In a robot's wrist a pinion has to drive a wheel that it cannot reach. A gear between them is wanted. Axial distances are from the rear face of the 8 mm motor plate that closes the gear room.

- Pinion: module 1, 22 teeth, 20° pressure angle, teeth from 17 to 29.
- Wheel: 26 teeth, from 18 to 28. The two axes are 50 mm apart.
- The gear turns on a fixed 8 mm pin, placed to suit, on two 688 ball bearings (8 × 16 × 5) side by side from 17.5 to 27.5. Spacer sleeves 10 mm outside hold their inner rings from both ends.
- Free room from 8 to 31, but only to 30 within 18 mm of the wheel's axis, where a ring nut stands out.
- At most 0.9 N m on the pinion in use, at up to 6,000 rpm, reversing all the time, in oil.
- One per robot, 1,500 robots a year.

With 25 teeth the centre distances add up to 23.5 + 25.5 = 49 mm, which does not span the 50. I take 28 teeth: 25 + 27 = 52 mm, so the gear sits a little to one side of the line between the axes and meshes with both.

The tooth force is small, 0.9 N m / 11 mm = 82 N, about 23 MPa at the root over the wheel's 10 mm. Wear decides the material, because both flanks work and the direction keeps changing. The gear is hobbed in 16MnCr5, case-hardened, then ground in the bore.

Its face runs from 17.5 to 29, covers the whole width of the wheel and ends 1 mm short of the ring nut. The 16 mm bore takes both bearings with a light press and ends in a lip 1.5 mm thick, against which they stop. The lip's 13 mm hole clears the inner ring and the spacer. Between bore and tooth roots 4.75 mm of steel remain.

CAD program (build123d, mm):

```python
"""Idler."""

import math
from collections import namedtuple
from build123d import *

LEAD_IN, FLARE = 0.5, math.tan(math.radians(30))
TIGHT = 0.01
KEY = {10: (3, 1.4), 14: (5, 2.3), 19: (6, 2.8)}  # DIN 6885 by shaft: width, depth in the hub
PILOT_GROOVE_WIDTH = 2
PILOT_GROOVE_DEPTH = 1.2
SPUR_MODULE = 1
IDLER_TEETH = 28
FRONT, BACK, LEFT, RIGHT, UP, DOWN = (Vector(v) for v in [(1, 0, 0), (-1, 0, 0), (0, 1, 0), (0, -1, 0), (0, 0, 1), (0, 0, -1)])


def at_z(z):
    return Plane.XY.offset(z)


def spot(point, way, across=None):
    """A frame at the point whose z runs that way."""
    way = Vector(way)
    across = across or (LEFT if abs(way.X) > 0.9 else FRONT - way * way.X)
    return Location(Plane(point, across, way))


def spaced(count, first=0):
    return [first + k * 360 / count for k in range(count)]


def polar(r, angle):
    return r * math.cos(math.radians(angle)), r * math.sin(math.radians(angle))


def oblong(u0, u1, v0, v1, r=0):
    return [(u0, v0, r), (u1, v0, r), (u1, v1, r), (u0, v1, r)]


def outline(corners, inset=0):
    """A sketch through corners (u, v, radius), drawn in by the inset."""
    points = [Vector(u, v) for u, v, _ in corners]
    sense = math.copysign(1, sum(a.cross(b).Z for a, b in zip(points, points[1:] + points[:1])))
    arcs = []
    for before, point, after, (*_, r) in zip(points[-1:] + points, points, points[1:] + points[:1], corners):
        a, b = (before - point).normalized(), (after - point).normalized()
        half, middle, convex = math.radians(a.get_angle(b)) / 2, (a + b).normalized(), math.copysign(1, b.cross(a).Z * sense)
        point += middle * (convex * inset / math.sin(half))
        r = r and max(r - convex * inset, 0.5)
        arcs.append((point + a * (r / math.tan(half)), point + middle * (r / math.sin(half) - r), point + b * (r / math.tan(half))))
    return joined(arcs)


def joined(arcs):
    edges = []
    for arc, following in zip(arcs, arcs[1:] + arcs[:1]):
        if (arc[2] - arc[0]).length > 1e-6:
            edges.append(Edge.make_three_point_arc(*arc))
        edges.append(Edge.make_line(arc[2], following[0]))
    return Face(Wire(edges))


def disc(d, centre=(0, 0)):
    return Face(Wire.make_circle(d / 2, Plane((*centre, 0))))


def half_section(points):
    """The (r, z) sketch of a round piece."""
    return Face(Wire.make_polygon([(r, 0, z) for r, z in points]))


def pad(at, sketch, start, end, mode=Mode.ADD):
    way = at(end).origin - at(start).origin
    extrude(at(start) * sketch, way.length, way.normalized(), mode=mode)


Bore = namedtuple("Bore", "kind name points way d depth pitch", defaults=[0])
Flat = namedtuple("Flat", "name plane way corners rise")


def drill_point(r):
    return r * math.tan(math.radians(20))


def bore_profile(cut):
    r, depth = cut.d / 2, cut.depth
    if cut.kind in ("tap", "ream"):
        core, deep = (r - cut.pitch / 2, depth + 2 * cut.pitch) if cut.pitch else (r - 0.1, depth + 1)
        return [(0, 0), (r, 0), (r, -depth), (core, -depth), (core, -deep), (0, -deep - drill_point(core))]
    if cut.kind == "flare":
        return [(0, 0), (r + depth * FLARE, 0), (r - FLARE, -depth - 1), (0, -depth - 1)]
    if cut.kind == "seat":
        return [(0, 0), (r + LEAD_IN, 0), (r, -LEAD_IN), (r, -depth), (0, -depth)]
    return [(0, 0), (r, 0), (r, -depth), (0, -depth - (drill_point(r) if cut.kind == "drill" else 0))]


def machine(cuts):
    """Takes the milled faces, then the bores, out of the part in hand."""
    for cut in cuts:
        if isinstance(cut, Flat):
            extrude(cut.plane * outline(cut.corners), cut.rise, cut.way, mode=Mode.SUBTRACT)
    for kinds in (("seat", "room"), ("sink", "thread", "flare"), ("drill", "ream", "tap", "tap through")):
        tools = [spot(point, cut.way) * Solid.revolve(half_section(bore_profile(cut)), 360, Axis.Z)
                 for cut in cuts if isinstance(cut, Bore) and cut.kind in kinds for point in cut.points]
        if tools:
            add(tools, mode=Mode.SUBTRACT)


Round = namedtuple("Round", "start outside inside cuts chamfer groove", defaults=[(), (), LEAD_IN, None])


def stepped(start, steps, side, chamfer):
    """One flank of a turned piece as (r, z), each proud corner chamfered; side is 1 outside, -1 inside."""
    points = []
    for k, (d, end) in enumerate(steps):
        ends = []
        for other in (k - 1, k + 1):
            drop = side * (d - steps[other][0]) / 2 if 0 <= other < len(steps) else chamfer
            ends.append(0 if drop <= 0 or not d or not chamfer else drop if drop < chamfer + 0.4 else chamfer)
        first, last = (size and max(size, chamfer) for size in ends)
        points += [(d / 2 - side * ends[0], start), (d / 2, start + first), (d / 2, end - last), (d / 2 - side * ends[1], end)]
        start = end
    return [p for p, before in zip(points, [(-1, 0)] + points) if math.dist(p, before) > 1e-6]


def flanks(shape):
    inside = shape.inside or [(0, shape.outside[-1][1])]
    return stepped(shape.start, shape.outside, 1, shape.chamfer), stepped(shape.start, inside, -1, shape.chamfer)


def turn(shape):
    outside, inside = flanks(shape)
    revolve(half_section(outside + inside[::-1]), Axis.Z)
    if shape.groove:
        d, z = shape.groove
        pad(at_z, disc(d + 1) - disc(d - 2 * PILOT_GROOVE_DEPTH), z - PILOT_GROOVE_WIDTH / 2, z + PILOT_GROOVE_WIDTH / 2, Mode.SUBTRACT)


BACKLASH = 0.06


def half_tooth(module, teeth, r, backlash=BACKLASH):
    """Half the angle that a 20 degree involute tooth covers at radius r, in radians."""
    base, pressure = module * teeth / 2 * math.cos(math.radians(20)), math.radians(20)
    roll = math.acos(min(base / r, 1))
    return (math.pi / 2 - backlash) / teeth + math.tan(pressure) - pressure - math.tan(roll) + roll


def gear_sketch(module, teeth):
    """Involute teeth, the first on +x."""
    root, tip = module * (teeth / 2 - 1.25), module * (teeth / 2 + 1)
    radii = [root + (tip - root) * k / 5 for k in range(6)]
    sides = [[Vector(polar(r, middle + side * math.degrees(half_tooth(module, teeth, r)))) for r in radii[::-side]] for middle in spaced(teeth) for side in (-1, 1)]
    edges = []
    for flank, following in zip(sides, sides[1:] + sides[:1]):
        edges += [Edge.make_spline(flank), Edge.make_line(flank[-1], following[0])]
    return Face(Wire(edges))


def keyway(bore, start, end):
    width, depth = KEY[bore]
    pad(at_z, outline(oblong(0, bore / 2 + depth, -width / 2, width / 2)), start, end, Mode.SUBTRACT)


Gear = namedtuple("Gear", "module teeth face blank keyed")


def tip_d(module, teeth):
    return module * (teeth + 2)


IDLER = Gear(SPUR_MODULE, IDLER_TEETH, (17.5, 29), Round(17.5, [(tip_d(SPUR_MODULE, IDLER_TEETH), 29)], [(16 - TIGHT, 27.5), (13, 29)], chamfer=0.3), False)
gear = IDLER

start, end = gear.blank.start, gear.blank.outside[-1][1]
with BuildPart() as wheel:
    turn(gear.blank._replace(outside=[(d + 1 if d == tip_d(gear.module, gear.teeth) else d, z) for d, z in gear.blank.outside]))
    pad(at_z, gear_sketch(gear.module, gear.teeth), start - 1, end + 1, Mode.INTERSECT)
    if gear.keyed:
        keyway(gear.blank.inside[0][0], start, end)
    machine(gear.blank.cuts)

result = wheel.part
```
